Cleaning fluid that runs down an instrument's touchscreen must not get behind the glass edge and into the electronics. A seal is needed between the glass and the plastic bezel in front of it.

- Glass: flat, 203 × 146 mm.
- Bezel: a flat land, 187 × 144 mm outside, round a window of 173 × 130 mm. Both are centred on the glass.
- Gap between land and glass: 1.4 mm, fixed by the bezel's stops.
- The seal must stay in contact all round if the gap varies by 0.2 mm, without pressing hard on the touch panel.
- It mustn't show in the window.
- It is fitted to the bezel before the display goes in.
- It meets splashes of water and 70% ethanol at 15 to 30 °C. Nothing moves once it is assembled.
- Quantity: 3,000 a year.

The gap is fixed, so the seal has to take up the variation. I choose soft closed-cell EPDM foam, 2 mm thick. Water and 70% ethanol don't harm it, whereas a foam with open cells would soak them up and pass them on to the electronics. In the 1.4 mm gap it is squeezed by 0.6 / 2 = 30%. If the gap grows to 1.6 mm, 20% is left and the seal still touches. Solid rubber squeezed as far would press much harder on the glass.

The frame is 185 × 142 mm outside with a window of 174 × 131 mm, which makes it 5.5 mm wide all round. Its inner edge lies 0.5 mm behind the edge of the bezel's window, where it isn't seen. Its outer edge stays 1 mm inside the land, so small errors in placing it don't matter. The corners are rounded, 4 mm outside and 1.5 mm inside.

A flat frame like this is cut from sheet on a steel-rule die, in one piece, so no corner has a joint that could leak. It is glued to the bezel and can't slip while the display is fitted.

The model, in CadQuery:

```python
"""Screen gasket."""

import cadquery as cq

SCREEN = (173, 130)
GASKET_T = 2

w = SCREEN[0] + 12
h = SCREEN[1] + 12
r = 4
t = GASKET_T
window = (SCREEN[0] + 1, SCREEN[1] + 1, 1.5)


def pad(w, h, r, depth):
    """Rounded rectangle, extruded from the XY plane."""
    return cq.Workplane("XY").rect(w, h).extrude(depth).edges("|Z").fillet(r)


result = pad(w, h, r, t).cut(pad(*window, t))
```
